The cargo box of our delivery robot is welded from thin polypropylene sheet, and its upright corners are where trolleys and door frames will hit it. Design a guard for the top and the bottom of each corner, eight to a box and 1,600 a year.

At each corner two flat outer faces meet at 90°: the long side and the end panel. Take the line where their planes cross as datum. The side's 3 mm sheet stops 2 mm short of it. The end panel curves away inward before it gets there, with an outside radius of 6 mm, and is flat from 9 mm on.

The guard must cover that open joint, lie flat on both faces and stay on for the box's life. Hands and sleeves pass it all day, so it mustn't catch. The box is wiped with wet cloths.

A short angle, cut from 2 mm polypropylene and folded hot, covers the joint. Being the same plastic as the box, it can be welded on, with no rivet heads to catch a sleeve and no glue, which holds poorly on polypropylene.

Each leg lies 40 mm along its face. On the end panel the first 9 mm has nothing flat behind it, so about 31 mm still bears; on the side, 38 mm does. The guard is 40 mm high, enough for the ends of a corner without sheathing all of it.

The inside radius is 2 mm. The side's sheet stops 2 mm before the corner, so the bend clears its edge and both legs lie flat. At 2 mm thick the guard stands out little from the box. Left square it could still catch, though: each leg would end in two sharp corners, and its edges would form a sharp 2 mm step. So the four corners are rounded to 8 mm and the outer edges, all the way round, to 1 mm.

It is symmetrical, so one shape fits all eight places.

The part in build123d (millimetres):

```python
"""Corner guard."""

from math import radians, tan
from build123d import *

GUARD = 40
GUARD_T = 2
CORNER_R = 8
EDGE_R = 1


def bent(plane, path, t, r):
    """Section of a bent sheet: path is one of its faces, the metal lies to the left, r is the inside radius."""
    points, faces = [Vector(p) for p in path], []
    ways = [(b - a).normalized() for a, b in zip(points, points[1:])]
    left = [Vector(-w.Y, w.X) for w in ways]
    for shift in (0, t):
        at, edges = points[0] + left[0] * shift, []
        for k, corner in enumerate(points[1:-1]):
            turn = 1 if ways[k].cross(ways[k + 1]).Z > 0 else -1
            radius = r + t if turn > 0 else r
            centre = corner - ways[k] * radius * tan(radians(ways[k].get_angle(ways[k + 1])) / 2) + left[k] * turn * radius
            arc = [centre - n * (turn * radius - shift) for n in (left[k], (left[k] + left[k + 1]).normalized(), left[k + 1])]
            edges += [Edge.make_line(at, arc[0]), Edge.make_three_point_arc(*arc)]
            at = arc[2]
        faces += [*edges, Edge.make_line(at, points[-1] + left[-1] * shift)]
    ends = [Edge.make_line(points[k], points[k] + left[k] * t) for k in (0, -1)]
    return plane * Face(Wire(faces + ends))


with BuildPart() as part:
    extrude(bent(Plane.XY, [(GUARD_T, -GUARD), (GUARD_T, GUARD_T), (-GUARD, GUARD_T)], GUARD_T, GUARD_T), GUARD / 2, both=True)
    fillet(part.edges().group_by(SortBy.LENGTH)[0], CORNER_R)  # the legs' four corners
    # From the bend's outer edge the rounding runs on along all the outer edges, as they are tangent
    fillet(part.edges().sort_by_distance((GUARD_T, GUARD_T, GUARD / 2))[0], EDGE_R)

result = part.part
```
